A robot's last wrist housing, Ø68, is open for assembly and needs a cover with a light and a button. Heights run along the tool axis, away from the tool, from where it crosses the side neck's axis. The neck points to +x.

- The opening's rim is at 39 mm. Opposite the neck it runs down to −24 over 152°.
- A foam strip 1.5 mm thick on the rim must be squeezed to 1 mm.
- The rim has two M2 threads at (18, ±17), with 3 mm metal sleeves. A ledge at −22.5 has two 2.1 mm holes, 4.5 deep, on Ø59 at 135 and 225°.
- The outer end, at about 53, carries an M10 push button and a light ring Ø54.6/44.4, 2 thick. Peelable tape holds the ring, which must come off to reach the screws.
- A Ø58 lamp board at 46 behind the ring takes three 2.2 mm tapping screws at (7, ±13) and (−15, 0).
- Paper dust, knocks. 1,000 a year.

The shape is a thin shell with a long apron on one side, which suits injection moulding in ABS at this volume. Walls are 2 and the end is 3 thick, with 1 in 100 of draft on the radius.

Both screws sit at the rim, so the apron's far edge, some 60 away, would be free to lift. Two ribs stiffen it and end in 2 mm pegs, which enter the ledge by 3.5. The cap's edge stops 1 short of the casting, so it squeezes the foam by a third.

The screw wells are 4.5 wide and lie wholly under the light ring, in a groove 1.6 deep. The ring stands 0.4 proud, and a notch at its inner edge lets a blade lift it. The screws bear on the metal sleeves, so the 1.5 floor of each well carries no preload that could creep away. Four slots, each 4 wide, pass the board's light to the ring, and three bosses hold the board. Shallow flutes run along the outside. They fade out at both ends, which leaves an undercut of 0.3 along the tool axis, so a mould that only opens that way would not let go of the cap. The mould therefore has a slide, which forms the apron's outside and draws out toward −x. Even at the apron's sides the wall leans 8° to that way, so the slide comes free. It meets the rest of the mould at a height of 38, clear of the flutes, and leaves a fine line across the apron there.

The model, in build123d:

```python
"""Wrist cap. z runs toward the tool, so a height in the brief is -z here."""

import functools
import math
from dataclasses import dataclass
from build123d import *

LEAD = 0.3  # lead-in chamfers


@dataclass(frozen=True)
class Bearing:
    bearing: str
    shaft: float
    race: float
    width: float


@dataclass(frozen=True)
class Tail(Bearing):
    """The rotor's bearings, and what sits on and behind its shaft."""
    name: str
    seal: tuple  # outside, width
    spring: tuple  # the wave washer behind the rear bearing: bore, strip, free height, N as fitted
    tube: float
    steady: Bearing  # carries the tube's rear end, beside the encoder
    v_ring: tuple  # on the tube: height of its section, fitted width
    board: float
    posts: float  # circle of the board's screws
    screw: float
    bush: tuple  # in the board: hole, bore
    sockets: tuple  # of the bus, each side of the bush: x of pin 1, y of the middle
    pins: tuple  # of the sockets in and out; they differ where the board fuses what it passes on
    phases: tuple  # the motor's socket: x and y of its middle pin
    bridge: tuple  # x and y of its middle, pitch of its three legs, length of a switch
    clip: float  # degrees by which the bus's clip is turned, so that its loop passes the housing's ledge
    grip: float  # bore of clip and grommet
    shim: float  # outside of the DIN 988 rings that set the encoder's air gap
    stay: tuple  # the tail plate's screws: length, depth of their threads

    rows = property(lambda t: [(pins / 2 - 1) * SOCKET_PITCH for pins in t.pins])
    loop = property(lambda t: (t.grip / 2 + CLIP_WALL + CLIP_W / 2, t.grip / 2 + CLIP_WALL))  # of the clip, beside and above its screw's seat
    bore = property(lambda t: t.steady.shaft - 2)  # of the tube
    spigot = property(lambda t: t.tube + 2)  # of the output bearing, in the cup
    tracks = property(lambda t: t.steady.race + WINDOW_D + 3)  # circle between the encoder's two rings


@dataclass(frozen=True)
class Size:
    """A joint cartridge along z: z = 0 seats on the housing's ledge and the output looks up."""
    name: int
    wave: int  # strain wave size
    tail: Tail
    d: float
    circle: float  # of the through screws
    screw: tuple  # thread, length into the housing, length of the ties
    key: tuple  # the dowels beside them: length, depth in the housing
    layers: tuple  # case flange, adapter plate, circular spline, gear case, output bearing
    pilot: float
    motor: tuple  # outside, stack, end winding, stator bore, rotor bore, N m
    case: float
    bell: float  # outside of the tail plate
    brake_size: tuple  # outside, length, bolt circle, screw length, N m, W
    stays: float  # circle of the tail plate's screws
    boss: tuple  # of the cup: diameter, height, bolt circle, thread, screw length
    nose: float  # inner ring of the output bearing
    rollers: tuple  # diameter, tilting moment allowed in N m
    output: tuple  # bolt circle, thread, screw length, dowel, its length
    floor: float  # of the link that it carries
    torque: tuple  # rated, peak

    plate = property(lambda s: s.layers[0])
    spline = property(lambda s: sum(s.layers[:2]))
    gear = property(lambda s: sum(s.layers[:3]))
    roller = property(lambda s: sum(s.layers[:4]))
    heads = property(lambda s: sum(s.layers) - s.screw[0])
    face = property(lambda s: sum(s.layers) + NOSE)
    seal = property(lambda s: s.spline - 1 - s.tail.seal[1])
    front = property(lambda s: s.seal - AIR - s.tail.width)
    stack = property(lambda s: s.front - 1 - s.motor[2] - s.motor[1])
    wall = property(lambda s: s.stack - s.motor[2] - 2)
    back = property(lambda s: s.wall - s.tail.width - 2)
    brake = property(lambda s: s.back - s.brake_size[1])
    hub = property(lambda s: s.brake - AIR)  # of the motor's encoder ring
    rings = property(lambda s: s.hub - HUB_L - AIR - RING_T)
    steady = property(lambda s: s.rings - AIR - s.tail.steady.width)
    board = property(lambda s: s.steady - SPACER)
    pitch = property(lambda s: s.wave * 2.54)
    ledge = property(lambda s: s.screw[1] - s.heads + 2.5)  # thickness of the housing's ledge
    leads = property(lambda s: s.brake_size[0] + LEAD_HOLE)  # circle of the motor's leads
    ties = property(lambda s: s.d - 2 * s.screw[0])  # their circle
    skirt = property(lambda s: s.bell - 2 * SKIRT)  # bore of the tail plate, on the motor case's pilot


NOSE = 2
SKIRT = 1
LEAD_HOLE = 4.5
AIR = 0.5
HUB_L = 3.5
RING_T = 2
WINDOW_D = 10
SPACER = 3
SMALL_TAIL = Tail("6802", 15, 24, 5, "small", seal=(21, 3), tube=10, steady=Bearing("679", 9, 14, 3), v_ring=(3, 4.5), board=50, posts=44, screw=2,
                  bush=(9.5, 6.4), sockets=(-9.25, 11.5), pins=(6, 4), phases=(-16, 12), bridge=(-18, -2.75, 4.25, 4.5), clip=45, grip=3.2, shim=15, stay=(25, 8),
                  spring=(19.6, 0.3, 1.8, 25))
SMALL = Size(14, 14, SMALL_TAIL, d=62, circle=57.4, screw=(2.5, 40, 35), key=(24, 5), layers=(5, 4, 6, 15, 8), pilot=50, motor=(50, 8, 4, 35, 26, 0.25), case=52, bell=52,
             brake_size=(37, 10, 31, 12, 0.3, 4), stays=44, boss=(23, 3, 17, 2.5, 10), nose=46, rollers=(2.5, 125), output=(40, 3, 8, 3, 8), floor=4.5, torque=(10, 36))
SOCKET_PITCH = 2.5
J6_LEDGE = 29.5


def paired(*points):
    return tuple((x, y * side) for x, y in points for side in (1, -1))


FLUTE_R = 26
FLUTE_W = 15
COVER_GAP = 1
BOSS_D = 8
SLEEVES = {2.5: (3.6, 5.4), 2: (3, 4)}  # by thread: shank and flange of the metal sleeves that take the cover screws' load and locate the covers
SLEEVE_PLAY = 0.2
CLIP_W = 6
CLIP_WALL = 1.4
TEE_R = 34
TEE_TOP = -39
CAP_TOP, CAP_EDGE, CAP_WALL, APRON, APRON_END = -53, 6, 2, 152, 24  # the apron in degrees
CAP_WELLS, CAP_SCREW, CAP_FLOOR = paired((18, 17)), 2, 1.5  # under the light ring
PEG_CIRCLE, PEG_ANGLES, PEG = 59, (135, 225), (2, 4)  # two ribs in the apron end in pegs, which stand in the ledge: diameter, length
LIGHT_RING = (55, 44, 2)
BUTTON_D = 12
CAP_ROOF = 3
LIGHT_CIRCLE, LIGHT_WINDOW = sum(LIGHT_RING[:2]) / 2, (4, 56)  # four windows under the ring: width, degrees
RING_BOARD_Z = CAP_TOP + 7
RING_SCREWS = paired((7, 13)) + ((-15, 0),)


def polar(d, angles, z=0, at=(0, 0)):
    return tuple((at[0] + d / 2 * math.cos(math.radians(a)), at[1] + d / 2 * math.sin(math.radians(a)), z) for a in angles)


def revolved(*outline):
    """The solid of an outline of (diameter, z) about z."""
    return Solid.revolve(Face(Wire.make_polygon([(d / 2, 0, z) for d, z in outline])), 360, Axis.Z)


def ring(outside, inside, low, high):
    return revolved((inside, low), (outside, low), (outside, high), (inside, high))


def stepped(start, *steps, bore=False):
    """Outline of diameters that each run up to their z, with a lead-in at every outer corner."""
    way, points = -1 if bore else 1, []
    for k, (d, end) in enumerate(steps):
        ease = [min(LEAD, way * (d - steps[n][0]) / 4) if 0 <= n < len(steps) else LEAD for n in (k - 1, k + 1)]
        points += [(d - 2 * way * ease[0], start), (d, start + ease[0])] if ease[0] > 0 else [(d, start)]
        points += [(d, end - ease[1]), (d - 2 * way * ease[1], end)] if ease[1] > 0 else [(d, end)]
        start = end
    return points


def turned(outside, inside):
    return revolved(*outside, *inside[::-1])


UP = (Align.CENTER, Align.CENTER, Align.MIN)


def across(corners, reach, spread=180):
    """A prism along y from corners (x, z, radius); its two halves stand spread degrees apart, about -x."""
    with BuildPart() as prism:
        with BuildSketch(Plane.XZ) as outline:
            Polygon(*(c[:2] for c in corners), align=None)
            for x, z, radius in corners:
                if radius:
                    fillet(outline.vertices().sort_by_distance((x, z))[0], radius)
        for way in polar(2, (180 - spread / 2, 180 + spread / 2)):
            extrude(Plane.XZ * outline.sketch_local, reach, dir=way)
    return prism.part


def groove(bottom, outward):
    """The cutter of a flute, from points on its bottom and the way out at each."""
    arcs = []
    for k, (point, out) in enumerate(zip(bottom, outward)):
        side = (bottom[min(k + 1, len(bottom) - 1)] - bottom[max(k - 1, 0)]).cross(out).normalized() * FLUTE_W / 2
        rise = out * FLUTE_W ** 2 / (8 * FLUTE_R)
        arcs.append(Edge.make_bezier(point + rise + side, point - rise, point + rise - side))
    hollow = Shell.make_loft([Wire([arc]) for arc in arcs]).face()
    lid = Face.make_surface_from_curves(*(rail if rail.is_forward else rail.reversed() for rail in hollow.edges().sort_by(SortBy.LENGTH)[2:]))
    return Solid(Shell([hollow, lid, *(Face(Wire([arc, Edge.make_line(arc @ 1, arc @ 0)])) for arc in (arcs[0], arcs[-1]))]))


def cap_zone(gap=0, reach=70):
    edge, far = TEE_TOP - gap, 2 * reach
    corners = [(-far, -far, 0), (far, -far, 0), (far, edge, 0), (0.6 - gap, edge, 9 + gap), (-0.6 - gap, APRON_END - gap, 9 - gap), (-far, APRON_END - gap, 0)]
    return across(corners, far, APRON) & Solid.make_box(far, far, far, Plane((-reach, -reach, -reach)))


def cap_radius(z):
    return TEE_R + 0.3 + (z - APRON_END) / 100  # draft


@functools.cache
def cap_outside():
    with BuildPart() as outside:
        add(revolved((0, CAP_TOP), (2 * cap_radius(CAP_TOP), CAP_TOP), (2 * cap_radius(40), 40), (0, 40)))
        fillet(outside.edges().filter_by(GeomType.CIRCLE).sort_by(Axis.Z)[0], CAP_EDGE - 0.5)
        for angle, start, stop in ((-39, -36, 14), (-24, -28, 16), (-8, -34, 18), (8, -34, 18), (24, -28, 16), (39, -36, 14)):
            path = [(start, -0.3, 0), ((start + stop) / 2, 0.45, 0), (stop, -0.3, angle / 8)]  # fades at both ends: the mould's slide draws toward -x
            outward = [Vector(polar(2, [180 + angle + drift])[0]) for _, _, drift in path]
            add(groove([out * (cap_radius(z) - depth) + Vector(0, 0, z) for (z, depth, _), out in zip(path, outward)], outward), mode=Mode.SUBTRACT)
        add(ring(LIGHT_RING[0], LIGHT_RING[1], CAP_TOP - 1, CAP_TOP + LIGHT_RING[2] - 0.4), mode=Mode.SUBTRACT)
        add(ring(BUTTON_D - 1.7, 0, CAP_TOP - 1, CAP_TOP + 6), mode=Mode.SUBTRACT)
        with BuildSketch(Plane.XY.offset(CAP_TOP)):
            for middle in range(0, 360, 90):
                SlotArc(Edge.make_circle(LIGHT_CIRCLE / 2, start_angle=middle - LIGHT_WINDOW[1] / 2, end_angle=middle + LIGHT_WINDOW[1] / 2), LIGHT_WINDOW[0])
        extrude(amount=2 * CAP_ROOF, mode=Mode.SUBTRACT)
        with Locations((LIGHT_RING[1] / 2, 0, CAP_TOP)):  # a blade gets under the ring here
            Box(3, 4, LIGHT_RING[2] - 0.4, align=UP, mode=Mode.SUBTRACT)
        with Locations(*CAP_WELLS):
            hole, seat = SLEEVES[CAP_SCREW][0] + SLEEVE_PLAY, TEE_TOP - CAP_FLOOR
            add(revolved((0, CAP_TOP), (4.5, CAP_TOP), (4.2, seat), (hole, seat), (hole, TEE_TOP + 1), (0, TEE_TOP + 1)), mode=Mode.SUBTRACT)
    return outside.part


def cap_ribs():
    """They stiffen the apron, and their pegs hold its far end."""
    end = J6_LEDGE - SMALL.ledge - AIR
    with BuildPart() as rib:
        with BuildSketch(Plane.XY.offset(end)):
            SlotCenterPoint((PEG_CIRCLE / 2 + 2, 0), (PEG_CIRCLE / 2, 0), PEG[0] + 0.1)
        extrude(amount=CAP_TOP - end, taper=-0.5)
    return [Rot(0, 0, angle) * rib.part for angle in PEG_ANGLES], [Pos(*p) * make_dowel(PEG[0], PEG[1] + 1) for p in polar(PEG_CIRCLE, PEG_ANGLES, end - 1)]


@functools.cache
def cap_room():
    top = CAP_TOP + CAP_ROOF
    with BuildPart() as room:
        add(revolved((0, top), (2 * (cap_radius(top) - CAP_WALL), top), (2 * (cap_radius(45) - CAP_WALL), 45), (0, 45)))
        fillet(room.edges().filter_by(GeomType.CIRCLE).sort_by(Axis.Z)[0], 2.5)
        with Locations(*CAP_WELLS):
            add(revolved((0, CAP_TOP), (7.3, CAP_TOP), (6.9, TEE_TOP + 1), (0, TEE_TOP + 1)), mode=Mode.SUBTRACT)
        with Locations(*RING_SCREWS):
            add(revolved((0, CAP_TOP), (5, CAP_TOP), (4.7, RING_BOARD_Z), (0, RING_BOARD_Z)), mode=Mode.SUBTRACT)
            add(revolved((0, top - 1.3), (1.7, top - 1.3), (1.85, RING_BOARD_Z), (0, RING_BOARD_Z)))
        for solids in cap_ribs():
            add(solids, mode=Mode.SUBTRACT)
    return room.part


def cap_reach():
    with BuildPart() as reach:
        add(cap_zone(COVER_GAP))
        add(cap_ribs()[1])
        with Locations(*CAP_WELLS):
            add(ring(BOSS_D, 0, CAP_TOP, TEE_TOP))
    return reach.part


def make_dowel(d, length):
    return turned(stepped(0, (d, length)), [(0, 0), (0, length)])


with BuildPart() as cap:
    add(cap_outside())
    add(cap_reach(), mode=Mode.INTERSECT)
    add(cap_room(), mode=Mode.SUBTRACT)

result = cap.part
```
